Design the body that carries a skateboard truck's axle, steers and gets ground along ledges. Origin: the kingpin's line at its tower's top; z runs up the pin, y towards the pivot. The deck's upright leans 15° from z, towards -y.

- Axle: 8 mm steel, 228.6 mm long, knurled for 100 mm inside the hanger, across y 18.4, z 36, held fast. Wheel washers, 11.5 mm, bear at x ±80.
- Kingpin: 9.5 mm. Bushings press at z 14.5 from below (23.8 mm across) and z 19 from above (24 mm).
- Above: a 23.4 mm washer and a 9/16 inch nut up to z 37.2, which a socket must reach. Keep the grinding face 2 mm beyond the nut, square to the deck.
- Pivot: 11.8 mm ball end, centre y 41.5, z 0.2, leaning 42° towards the kingpin; the cup's rim is 4 mm above the centre.

It swings 25° each way. Loads: 2,000 N landing, shared by wheels 93 mm out; 1,000 N knock parallel to the deck, towards the pivot. 40,000 a year.

One casting can join all four interfaces, so I die-cast A380 round the axle, whose knurl keeps it from turning or sliding. That avoids a 160 mm deep bore. The ends are faced for the wheels and the skin is left raw, since grinding would strip a coating.

The beam has a round back of 9.6 mm radius for grinding, about 2.4 mm beyond the nut. At 46 mm out it holds at least an 18 mm round: 1,000 x 47 / 573 = 82 MPa in a landing, against about 160 MPa yield. The ends taper to 16 mm.

The yoke's web is 4.5 mm thick with a 16 mm opening, so it can rock without meeting the kingpin. An oval scoop makes room for the washer and socket; it leaves only about 1 mm of metal in front of the axle.

A web and leg run down to the ball. Solid, the leg would be a thick lump that traps pores, so it has a pocket below and a flute behind. Its toughness in a knock needs testing.

The model, in CadQuery:

```python
"""Hanger."""

from math import cos, radians, sin, tan
import cadquery as cq

INCH = 25.4
CORNER_R = 0.6  # at the floor of the flute
AXLE_HEIGHT = 54
KINGPIN_LEAN, TOWER_Y = 15, -19.3
AXLE_Y, AXLE_Z = 18.4, 36
TOWER_Z = AXLE_HEIGHT - AXLE_Z * cos(radians(KINGPIN_LEAN)) + AXLE_Y * sin(radians(KINGPIN_LEAN))
PIVOT_LEAN, SOCKET_Y, SOCKET_Z = 27, 19, 17
TOWER = cq.Location((0, TOWER_Y, TOWER_Z), (1, 0, 0), -KINGPIN_LEAN)
SOCKET = cq.Location((0, SOCKET_Y, SOCKET_Z), (1, 0, 0), PIVOT_LEAN)
PIVOT = TOWER.inverse * SOCKET  # the socket, as the hanger sees it
CORE_DRAFT = 3
HANGER_W, SHOULDER_D, END_TAPER = 160, 16, 15
RELIEF_D, RELIEF_DEPTH = 9.4, 0.5  # under the washers
CROWN_R, CROWN_Y = 9.6, 17.5
YOKE_BOTTOM, YOKE_TOP, YOKE_FRONT, BELLY_Z = 12, 22, -15.5, 24.3
LOWER_SEAT, UPPER_SEAT, SEAT_D, OPENING_D = 14.5, 19, 24.2, 16
FACE_LEAN, WALL_DRAFT = 20, 5
FACE_BEND = [(3, 22.5), (-2, 21.5), (YOKE_FRONT - 1, YOKE_TOP)]  # the hollow sweep from the beam down to the yoke
WEB_LEAN, WEB_T, TAIL_R = 20, 5, 2.5
NOSE_Y = [(0, YOKE_FRONT), (6, -15), (12, -13), (18, -9), (22, -3), (26, 1), (31, 3.8), (38, 5.8), (48, 7.2)]
NOSE_R = [(0, 1.3), (22, 1.3), (48, 2.6)]
ARCH = [(42, 27.4), (46, 27.4), (54, BELLY_Z)]
FOOT_Z = [(0, YOKE_BOTTOM), (20, YOKE_BOTTOM), (23, 16.5), (26, 20.5), (30, 24), (35, 26.3), *ARCH]
FOOT_R = [(0, 2), (24, 2), (34, 2.5), (44, 4), (54, 8)]
HEEL_Y = [(0, 16), (8, 15), (14, 12), (20, 8), (26, 7), (34, 10), (44, 13.5), (54, 15.5)]
HEEL_Z = [(0, YOKE_BOTTOM), (10, YOKE_BOTTOM), (15, 13.5), (20, 18), (26, 24.5), (33, 27.4), *ARCH]
KEEL_Z = [(0, 29.5), (30, 29.5), *ARCH]
TAIL_Z = [(0, 12), (4, 12), (15.5, 24), (42, 30), (54, 36.5)]
TOE_Z = [(0, 7), (4, 7), (15.5, 18.5), (42, BELLY_Z), (52, 26.8), (60, BELLY_Z)]
TOE_R = [(0, 2), (40, 2), (48, 3.5), (58, 8)]
SCOOP = [(UPPER_SEAT, 14, -12.2, 12.3), (20, 17, -12.6, 12.6), (23, 19.6, -13, 12.9), (28, 20.6, -13.3, 13.1), (37, 21.2, -13.8, 13.4), (47, 21.6, -14.3, 13.8)]
SCOOP_WIDEST_Y, SCOOP_EDGE_R = 2, 0.6
PIVOT_D, PIVOT_NECK = 11.8, 1.5
PIVOT_DEPTH = 4  # the ball's centre below the cup's rim
LEG_TOP, LEG_W, LEG_FRONT, LEG_FILLET = 31, 16, 7, 1.2  # where the leg grows out of the beam
LEG_CORE_Y, LEG_CORE_TOP, LEG_CORE_L, LEG_CORE_W = 20, 29, 6.5, 4.5
FLUTE_W, FLUTE_L, FLUTE_FLOOR = 3, 19, 1.8
AXLE_D = 5 / 16 * INCH
BURIED_D = 8
BURIED_L = 156


def slope(degrees):
    return tan(radians(degrees))


def guide(line, x, blend=3):
    """The size of a guide line at x, with its knees blended; the hanger is symmetric."""
    def straight(at):
        return next((a + (b - a) * (at - x0) / (x1 - x0) for (x0, a), (x1, b) in zip(line, line[1:]) if at <= x1), line[-1][1])
    return sum((8 - abs(k)) * straight(abs(x + blend * k / 8)) for k in range(-7, 8)) / 64


def on_crown(angle, r=CROWN_R):
    return cq.Vector(CROWN_Y + r * cos(radians(angle)), AXLE_Z + r * sin(radians(angle)))


def on_web(z):
    """The point of the web's back at height z."""
    top = on_crown(WEB_LEAN)
    return cq.Vector(top.x + (top.y - z) * slope(WEB_LEAN), z)


FACE = cq.Edge.makeBezier([on_crown(180 - FACE_LEAN), *(cq.Vector(*p) for p in FACE_BEND)])
FACE_L = FACE.Length()


def face_reach(y):
    """How far along the face it comes to y, as a fraction of its length."""
    low, high = 0.0, 1.0
    for _ in range(40):
        middle = (low + high) / 2
        if FACE.positionAt(middle).x > y:
            low = middle
        else:
            high = middle
    return (low + high) / 2


def rounded(before, corner, after, size):
    """Three spline poles that round a corner."""
    a, b = ((p - corner).normalized() * size for p in (before, after))
    return [corner + a * 0.73, corner + (a + b) * 0.27, corner + b * 0.73]


def spline(*poles):
    """The cubic B-spline with these poles, drawn through its points at the knots."""
    spans = len(poles) - 3
    knots = [0, 0, 0, *range(spans + 1), spans, spans, spans]

    def blend(p, q, at, start, end):
        share = (at - knots[start]) / (knots[end] - knots[start])
        return p * (1 - share) + q * share

    points = []
    for k in range(spans + 1):
        p = blend(poles[k], poles[k + 1], k, k + 1, k + 4)
        q = blend(poles[k + 1], poles[k + 2], k, k + 2, k + 5)
        points.append(blend(p, q, k, k + 2, k + 4))
    tangents = [(poles[1] - poles[0]) * 3, (poles[-1] - poles[-2]) * 3]
    return cq.Edge.makeSpline(points, tangents=tangents, parameters=[float(k) for k in range(spans + 1)], scale=False)


def hanger_section(x):
    """Across the axle at x: from the keel round the web, over the crown, down the face to the nose and back along the underside."""
    nose_y, nose_r, foot_z, foot_r, heel_y, heel_z, keel_z, tail_z, toe_z, toe_r = (
        guide(line, x) for line in (NOSE_Y, NOSE_R, FOOT_Z, FOOT_R, HEEL_Y, HEEL_Z, KEEL_Z, TAIL_Z, TOE_Z, TOE_R))
    reach = face_reach(nose_y)
    nose, tail, heel = FACE.positionAt(reach), on_web(tail_z), cq.Vector(heel_y, heel_z)
    foot = cq.Vector(nose_y + (nose.y - foot_z) * slope(WALL_DRAFT), foot_z)
    toe = cq.Vector(tail.x - (tail_z - toe_z) * slope(WALL_DRAFT), toe_z)
    lip = toe - cq.Vector(toe_r + 1, 0)
    root = cq.Vector(min(on_web(keel_z).x - WEB_T, lip.x - 0.5), max(keel_z, (keel_z + toe_z) / 2))
    keel = cq.Vector((4 * heel_y + root.x) / 5, keel_z)
    crown = [on_crown(a, CROWN_R * 1.02) for a in range(WEB_LEAN + 10, 180 - FACE_LEAN, 20)]
    face = [FACE.positionAt((reach - nose_r / FACE_L) * k / 7) for k in range(8)]
    back = [root, lip, *rounded(lip, toe, tail, toe_r), *rounded(toe, tail, crown[0], TAIL_R), on_crown(WEB_LEAN), *crown[:3]]
    front = [*crown[3:], *face[:-1], *rounded(face[-1], nose, foot, nose_r), *rounded(nose, foot, heel, foot_r),
             heel + (foot - heel) * 0.1, heel, keel]
    top, bottom = (back[-1] + front[0]) * 0.5, keel + (root - keel) * 0.4
    section = cq.Wire.assembleEdges([spline(bottom, *back, top), spline(top, *front, bottom)])
    return section.moved(cq.Location(cq.Plane((x, 0, 0), (0, 1, 0), (1, 0, 0))))


def oval(half_width, front, widest, back):
    """Two half ellipses that meet at their widest."""
    half = cq.Edge.makeCircle(1, angle1=0, angle2=180)
    return cq.Wire.assembleEdges([
        half.transformGeometry(cq.Matrix([[s * half_width, 0, 0, 0], [0, y - widest, 0, widest], [0, 0, 1, 0]]))
        for s, y in ((1, back), (-1, front))])


def flute_slot(width):
    """The flute's outline, as wide as given, round a line between the centres of its ends."""
    reach = (FLUTE_L - FLUTE_W) / 2
    line = cq.Wire.assembleEdges([
        cq.Edge.makeLine(cq.Vector(-reach, 0, 0), cq.Vector(0, 0, 0)),
        cq.Edge.makeLine(cq.Vector(0, 0, 0), cq.Vector(reach, 0, 0)),
    ])
    return cq.Face.makeFromWires(line.offset2D(width / 2)[0]).clean().Faces()[0].outerWire()


def crossing(first, second):
    """A test for the edges along which the skins of two shapes cross."""
    skins = [shape.Shells()[0] for shape in (first, second)]

    def test(edge):
        middle = cq.Vertex.makeVertex(*edge.positionAt(0.5).toTuple())
        return all(middle.distance(skin) < 0.01 for skin in skins)
    return test


def turned_on_axle(outline):
    """An outline of (x, r), mirrored to the other end and turned about the axle."""
    return (
        cq.Workplane("XZ", origin=(0, AXLE_Y, AXLE_Z))
        .polyline([*outline, *((-x, r) for x, r in reversed(outline))])
        .close()
        .revolve(360, (0, 0, 0), (1, 0, 0))
    )


def hanger_casting():
    """The hanger without the axle's room."""
    r, end, web_y = PIVOT_D / 2, HANGER_W / 2, on_web(LEG_TOP).x - WEB_T / 2

    # Beam, yoke and web
    beam = cq.Solid.makeLoft([hanger_section(x) for x in range(-HANGER_W // 2 - 4, HANGER_W // 2 + 5, 2)])

    # Leg and pivot
    leg = cq.Solid.makeLoft([
        oval(r, -r, 0, r).moved(PIVOT * cq.Location((0, 0, PIVOT_NECK))),
        oval(LEG_W / 2, LEG_FRONT, web_y, web_y + 2).moved(cq.Location((0, 0, LEG_TOP))),
    ])
    meets_leg = crossing(beam, leg)
    body = (
        cq.Workplane(obj=beam)
        .union(cq.Workplane(obj=leg))
        .edges()
        .filter(lambda e: e.positionAt(0.5).y > SEAT_D / 2 and meets_leg(e))
        .fillet(LEG_FILLET)
    )
    ball = cq.Plane(PIVOT * cq.Location((0, 0, -PIVOT_DEPTH)))
    body = (
        body
        .union(cq.Workplane(ball).circle(r).extrude(PIVOT_DEPTH + PIVOT_NECK))
        .union(cq.Workplane(ball).sphere(r, angle1=-90, angle2=0))
    )

    # Tapered ends
    body = body.intersect(turned_on_axle([
        (end - 30, AXLE_HEIGHT), (end - 30, SHOULDER_D / 2 + 30 * slope(END_TAPER)), (end, SHOULDER_D / 2), (end, 0)]))

    # Scoop, lower seat and the opening for the kingpin
    scoop = cq.Solid.makeLoft([
        oval(w, front, SCOOP_WIDEST_Y, back).moved(cq.Location((0, 0, z))) for z, w, front, back in SCOOP])
    meets_scoop = crossing(body.val(), scoop)
    body = (
        body.cut(cq.Workplane(obj=scoop))
        .edges()
        .filter(lambda e: e.positionAt(0.5).z > UPPER_SEAT + 1 and meets_scoop(e))
        .fillet(SCOOP_EDGE_R)
    )
    seat = (
        cq.Workplane("XZ")
        .polyline([(0, YOKE_BOTTOM - 1), (SEAT_D / 2 + 0.4, YOKE_BOTTOM - 1), (SEAT_D / 2, LOWER_SEAT), (OPENING_D / 2, LOWER_SEAT),
                   (OPENING_D / 2 + 0.4, UPPER_SEAT + 1), (0, UPPER_SEAT + 1)])
        .close()
        .revolve(360, (0, 0, 0), (0, 1, 0))
        .edges(cq.selectors.RadiusNthSelector(2))
        .fillet(1)
    )
    body = body.cut(seat)

    # The leg's pocket and flute
    spread = 2 * LEG_CORE_TOP * slope(CORE_DRAFT)
    pocket = (
        cq.Workplane("XY", origin=(0, LEG_CORE_Y, 0))
        .slot2D(LEG_CORE_L + spread, LEG_CORE_W + spread, 90)
        .extrude(LEG_CORE_TOP, taper=CORE_DRAFT)
        .faces(">Z")
        .edges()
        .fillet(1.2)
    )
    floor = (PIVOT * cq.Location((0, FLUTE_FLOOR, FLUTE_L / 2 - PIVOT_DEPTH), (1, 0, 0), 90)
             * cq.Location((0, 0, 0), (0, 0, 1), 90))
    flute = cq.Solid.makeLoft([
        flute_slot(FLUTE_W + 2 * rise * slope(CORE_DRAFT)).moved(cq.Location((0, 0, rise)) * floor)
        for rise in (0, LEG_TOP)]).clean()
    lowest = min(flute.Faces(), key=lambda f: f.Center().z)
    flute = flute.fillet(CORNER_R, lowest.Edges())
    return body.cut(pocket).cut(cq.Workplane(obj=flute))


def axle_room(length=5):
    """The room for the axle, with a shallow ring round it at each end."""
    ring = HANGER_W / 2 - RELIEF_DEPTH
    return turned_on_axle([
        (BURIED_L / 2, BURIED_D / 2), (BURIED_L / 2, AXLE_D / 2), (ring, AXLE_D / 2), (ring, RELIEF_D / 2),
        (ring + length, RELIEF_D / 2 + length * slope(CORE_DRAFT)), (ring + length, 0)])


result = hanger_casting().cut(axle_room())
```
